Design the plain bearing for the tilt pivots of a glass lifter. Each pivot has a 12 mm steel plate with a reamed 24 mm hole, and one bearing goes in from each face. A fixed steel sleeve of 19.9 mm diameter passes through both.

The plate stands in a fork with 3 mm of room on either side. On the outer side a loose shim, 28 mm across and 1.4 mm thick, fills part of that room; 0.2 mm of play should remain. The bearing must also keep the steel plate from rubbing on the fork.

The worst pivot carries 14 kN, shared by its two bearings, while the joint is locked. It turns through 90 degrees, slowly, some times a day, greased, in rain and dust. With four in a lifter, we need 800 a year.

A slow joint with a high standing load and thin grease suits phosphor bronze, turned from bar. A flange takes the side rubbing, so one piece does both jobs.

The flange is 1.4 mm thick: with the 1.4 mm shim it leaves 0.2 mm of the 3 mm gap. At 34 mm across it covers the whole shim. The body is 5.8 mm long, so two bushes leave 0.4 mm between them in the 12 mm plate and both flanges seat.

The outside is 24.05 mm, a press fit. The bore is 20 mm, 0.1 mm over the sleeve, and pressing in takes up some of that. Less the chamfers, 6.2 mm of bore carries 7 kN: 7,000 / (20 x 6.2) = 56 MPa, which is acceptable for a load that stands still. Chamfers of 0.5 mm guide the bush into the plate and the sleeve into the bush.

The model, in build123d:

```python
"""Tilt bush."""

from build123d import *

PRESS = 0.05
BUSH_D = 24
PIVOT_D = 20
TILT_BUSH_FLANGE_D, TILT_BUSH_FLANGE_T, TILT_BUSH_LENGTH = 34, 1.4, 5.8


def barrel(d, z0, z1, mode=Mode.ADD):
    """A cylinder on the Z axis."""
    rod(d, (0, 0, z0), (0, 0, z1), mode)


def rod(d, start, end, mode=Mode.ADD):
    """A cylinder between two points."""
    way = Vector(end) - Vector(start)
    with Locations(Plane(Vector(start), z_dir=way).location):
        Cylinder(d / 2, way.length, align=(Align.CENTER, Align.CENTER, Align.MIN), mode=mode)


def lead_in(part, size, *rims):
    """Chamfers the round edges on the Z axis that are given as (diameter, z)."""
    circles = part.edges().filter_by(GeomType.CIRCLE)
    chamfer([e for e in circles for d, z in rims if abs(2 * e.radius - d) < 0.005 and (e.arc_center - Vector(0, 0, z)).length < 0.005], size)


flange_d = TILT_BUSH_FLANGE_D
flange_t = TILT_BUSH_FLANGE_T
length = TILT_BUSH_LENGTH
outside = BUSH_D + PRESS
inside = PIVOT_D
edge = 0.5

with BuildPart() as bush:
    barrel(flange_d, -flange_t, 0)
    barrel(outside, 0, length)
    barrel(inside, -flange_t, length, Mode.SUBTRACT)
    lead_in(bush, edge, (outside, length), (inside, length), (inside, -flange_t))

result = bush.part
```
